When the ram of a hydraulic rebar bender runs out, 52.3 cm³ of oil leaves the reservoir, and a floating ring piston must follow between oil and air, so that the pump's inlets stay flooded at any tilt. It slides in a 66 mm aluminium bore and on a 28 mm aluminium tube, and from the face of the hub that ends its travel, the pump's inlet screen lies 37 mm forward, while the bore runs on 4.3 mm backward round the hub, which is up to 41 mm across. It must leave 11 cm³ for hot oil at 70 °C and a reserve for leakage, carry a buffer ring of 44 to 56.6 mm on its dry back, and still let oil pass from the bays between the inlets to the inlets, 15.5 to 28.5 mm from the axis, when it lies on the screen; air pressure loads it with 280 N at most, and 3,000 are built a year.

Travel comes first. The ring's area is 2,805 mm², so the ram's oil takes 52,300 / 2,805 = 18.6 mm and hot oil 4 mm. A web 6.5 mm thick leaves 37 − 6.5 = 30.5 mm, and thus 7.9 mm for leakage.

So thin a disc would tilt easily. The outer rim is therefore 10 mm long, and a 58 mm recess in the back lets it pass over the hub by 3.5 mm. The recess also takes the buffer.

Both O-ring grooves lie in the web. Between floor and sliding wall they leave 2.22 mm for 2.5 mm cord, which gives a light squeeze of about 11%. More would add drag, and the pump must overcome that by suction.

A channel 12 mm wide and 2.5 mm deep runs round the wet face. With the piston on the screen, it joins bays and inlets; a plain face would cover them.

Bore and tube are aluminium, so a piston of 6061 keeps its 0.1 mm clearance when hot. Bore, recess, rim and grooves are turned in one chucking, and the channel in a second.

The part in FreeCAD (millimetres):

```python
"""Compensator. Floating ring piston between oil and air. The air makes it follow the oil that the rod takes out; with a plug open, it stays where it is.
The channel in its face feeds the inlets even when it lies on the screen. z counts from this wet face toward the dry back."""

import math
import FreeCAD as App
import Part
from FreeCAD import Vector

SLOT_R = 1  # in the corners of the channel's floor
GROOVE_R = 0.6
CASE_BORE = 66
TUBE_D = 28
COMPENSATOR_T, COMPENSATOR_GROOVE = 10, (2.22, 3.2)  # depth and width for O-rings of 2.5
COMPENSATOR_WEB, COMPENSATOR_RECESS = 6.5, 58  # its back takes the buffer and passes over the hub
COMPENSATOR_CHANNEL = (23.5, 12, 2.5)  # in its face, from the bays to the inlets: radius, width, depth
COMPENSATOR_PROFILE = [(CASE_BORE / 2 - 0.6, 0), (CASE_BORE / 2 - 0.1, 0.5), (CASE_BORE / 2 - 0.1, COMPENSATOR_T - 0.5), (CASE_BORE / 2 - 0.6, COMPENSATOR_T)]
COMPENSATOR_BORE = [(TUBE_D / 2 + 0.1, 0), (TUBE_D / 2 + 0.1, COMPENSATOR_WEB), (COMPENSATOR_RECESS / 2, COMPENSATOR_WEB, GROOVE_R), (COMPENSATOR_RECESS / 2, COMPENSATOR_T)]
OUTER_GROOVE, INNER_GROOVE = ((d + 2 * way * COMPENSATOR_GROOVE[0], (COMPENSATOR_WEB - COMPENSATOR_GROOVE[1]) / 2, COMPENSATOR_GROOVE[1]) for d, way in ((CASE_BORE, -1), (TUBE_D, 1)))


def outline(corners):
    """The face within corners (r, z) or (r, z, radius)."""
    points, ends, arcs = [Vector(c[0], 0, c[1]) for c in corners], [], []
    for k, (corner, p) in enumerate(zip(corners, points)):
        radius = corner[2] if len(corner) > 2 else 0
        if not radius:
            ends.append((p, p))
            arcs.append([])
            continue
        back, on = (points[k - 1] - p).normalize(), (points[(k + 1) % len(points)] - p).normalize()
        half = back.getAngle(on) / 2
        start, end = p + back * (radius / math.tan(half)), p + on * (radius / math.tan(half))
        middle = p + (back + on).normalize() * (radius / math.sin(half) - radius)
        ends.append((start, end))
        arcs.append([Part.Arc(start, middle, end).toShape()])
    edges = []
    for k in range(len(points)):
        edges += arcs[k]
        edges.append(Part.LineSegment(ends[k][1], ends[(k + 1) % len(points)][0]).toShape())
    return Part.Face(Part.Wire(edges))


def turn_z(profile):
    """Revolves a half section (r, z) about z."""
    return outline(profile).revolve(Vector(0, 0, 0), Vector(0, 0, 1), 360)


def groove(d, start, width):
    """The half section of a groove in a shaft."""
    return [(d / 2, start), (d / 2 + 6, start), (d / 2 + 6, start + width), (d / 2, start + width)]


r, width, depth = COMPENSATOR_CHANNEL
piston = turn_z(COMPENSATOR_PROFILE + COMPENSATOR_BORE[::-1])
piston = piston.cut(turn_z(groove(*OUTER_GROOVE)))
inner_d, inner_start, inner_width = INNER_GROOVE
piston = piston.cut(Part.makeCylinder(inner_d / 2, inner_width, Vector(0, 0, inner_start)))
piston = piston.cut(turn_z([(r + width / 2, 0), (r + width / 2, depth, SLOT_R), (r - width / 2, depth, SLOT_R), (r - width / 2, 0)]))

result = piston
Part.show(result)
```
